Two thirds of the way up a vehicle's welded upper frame, each long side needs a tie between its two corner posts. The same part should serve both sides; 240 a year.

The posts are 30 mm square steel tube, with 500 mm between their inner faces. The tie lies flush with their outer faces. On one side, a light aluminium mast profile stands flat against it and is held by one M5 screw, driven from inside the frame, 470 mm from one post. The screw's head must not stick out into the load space.

Braking pushes each side frame lengthwise with 60 N at its top, 360 mm above its foot. Cartons pass below the tie, so keep it slim. The frame is powder coated and works indoors.

A length of 25 mm square tube in S235, with 1.5 mm walls, is enough. Even if it took the frame's whole moment, 60 N x 360 mm = 22 N m, its section of 1,005 mm³ would see about 22 MPa, and less than 35 MPa at its holes. It is also slimmer than the posts, which leaves more height for cartons.

The ends are sawn square at 500 mm and butt against the posts for welding.

The mast's screw clamps only the outer wall, through a 5.5 mm hole, so it cannot crush the tube. Opposite it, an 11 mm hole lets the M5 head and its driver pass, and the head ends up inside the tube.

On the side without a mast, the same holes let hot gas out while the tube is welded shut. One part therefore serves both sides.

The part in build123d (millimetres):

```python
"""Middle rail, standing on one end. On the mast's side of the vehicle, its -X face lies outward."""

from build123d import *

CLEAR = {3: 3.4, 4: 4.5, 5: 5.5, 6: 6.6, 8: 9}  # ISO 273 medium
SCREW_WAY = 11  # an M5 head and its driver pass the tube's near wall
PLATE = 3
FRAME_X = 280
TUBE = 30
MID_TUBE = 25
WALL = 1.5
TUBE_R = 2
MAST_X = (230, 270)
SLOT_PITCH = 20
X, Y, Z = Vector(1, 0, 0), Vector(0, 1, 0), Vector(0, 0, 1)


def at(point, z_dir=Z, x_dir=None):
    """A place whose Z points along z_dir."""
    z_dir = Vector(z_dir)
    return Location(Plane(point, x_dir=x_dir or (Y if abs(z_dir.X) > 0.99 else X), z_dir=z_dir))


def pierce(places, d, deep=2 * PLATE):
    """Holes through the wall at each place, along its Z."""
    with Locations(*places):
        Cylinder(d / 2, 2 * deep, mode=Mode.SUBTRACT)


def square_tube(size, length):
    """A length of tube standing on z = 0."""
    with BuildPart() as tube:
        with BuildSketch():
            RectangleRounded(size, size, TUBE_R)
            RectangleRounded(size - 2 * WALL, size - 2 * WALL, TUBE_R - WALL, mode=Mode.SUBTRACT)
        extrude(amount=length)
    return tube.part


def screw_ways(seats, tube):
    """For screws that clamp one wall of a tube: seats lie on that wall's inside, and their Z points to the other."""
    pierce(seats, CLEAR[5], 2 * WALL)
    pierce([seat * Pos(0, 0, tube - 2 * WALL) for seat in seats], SCREW_WAY, 2 * WALL)


MID_L = 2 * (FRAME_X - TUBE)

with BuildPart() as rail:
    add(square_tube(MID_TUBE, MID_L))
    screw_ways([at((WALL - MID_TUBE / 2, 0, MID_L / 2 + MAST_X[0] - SLOT_PITCH / 2), X)], MID_TUBE)  # for the mast; on the other side a weld vent

result = rail.part
```
